The robot's arm stands on this plate, which bridges two frame rails. Datum: the arm's axis at the plate's top face; x sideways, y to the rear.

On top sits a 30 mm high ring, 154 mm across, and on it the arm's foot with a 15 mm flange. Four M8 × 60 screws come down through both on a 132 mm circle, at 45 degrees to x. Two 8 mm dowels at x = ±64 locate the foot.

Underneath, the rails' 4 mm flanges start at x = ±116 and end at ±150. Six M6 × 16 screws come up through them at x = ±128, y = −70, 0 and 70. A cross bow begins at y = 120.

The arm's lead comes down the axis with its plug, about 17 × 9 mm, and twists as the arm turns. That twist must not reach the plug's socket further on.

The arm weighs 21 kg, carries 5 kg, and can tip or twist the plate with 277 N m when its brakes catch. Quantity: 20 a year.

All the screws end in this plate, so thread length sets its thickness. An M8 × 60 passes 45 mm of flange and ring, which leaves 15 mm. I make the plate 15 mm thick and tap it through, 1.9 diameters of thread in 6061-T6.

Tipping square to the rails pulls on two foot screws at a lever of 93 mm: 277 / 0.093 / 2 = 1,490 N each. But the arm turns, and when it tips over a corner one screw takes it all at 132 mm: 277 / 0.132 = 2,100 N. Between rail and foot screws the plate bends with 1,082 N × 81 mm = 88 N m. Over 174 × 15 mm of net section that is about 13 MPa, which is little for 6061-T6. The plate gives 1,082 × 81³ / (3 × 69,000 × 48,900) = 0.06 mm at the rail screws, 128 mm from the axis, so the arm leans by 0.4 mm per metre of reach. It is strong and stiff enough without ribs.

The outline is 300 × 190 mm, out to the rails' outer faces and 25 mm short of the bow. The outline and the 50 mm hole are laser-cut. The small holes are drilled, because a laser cuts no clean hole that is much narrower than the plate is thick. Then the screw holes are tapped, and the dowel holes are reamed to 8 mm so that the arm returns to the same place.

A 50 mm hole passes the lead and its plug. Two 7 mm holes near the rear edge, 14 mm apart, take a cable tie that stops the twist there.

The model, in OpenSCAD:

```openscad
// Arm plate.

$fn = 96;

rail_head_x = 128;

size = [300, 190];
t = 15;
way = 50;
tie = 7;
tie_x = 7;
tie_y = 84;
screw_y = [-70, 0, 70];
corner_r = 10;
screw_hole = 6;

foot_circle = 132;
foot_bolt_hole = 8;
foot_pin = 8;
foot_pin_r = 64;

module rect(size, radius) {
    offset(r = radius)
        square([size.x - 2 * radius, size.y - 2 * radius], center = true);
}

module bolt_circle(d, count, start = 0) {
    for (k = [0 : count - 1])
        rotate(start + k * 360 / count)
            translate([d / 2, 0])
                children();
}

translate([0, 0, -t])
    linear_extrude(height = t)
        difference() {
            rect(size, corner_r);

            circle(d = way);

            // for the tie that keeps the base joint's twist from the controller's plug
            for (k = [1, -1])
                translate([k * tie_x, tie_y])
                    circle(d = tie);

            // foot bolts
            bolt_circle(foot_circle, 4, 45)
                circle(d = foot_bolt_hole);

            // foot pins
            bolt_circle(2 * foot_pin_r, 2)
                circle(d = foot_pin);

            // screws into the rails
            for (k = [1, -1], y = screw_y)
                translate([k * rail_head_x, y])
                    circle(d = screw_hole);
        }
```
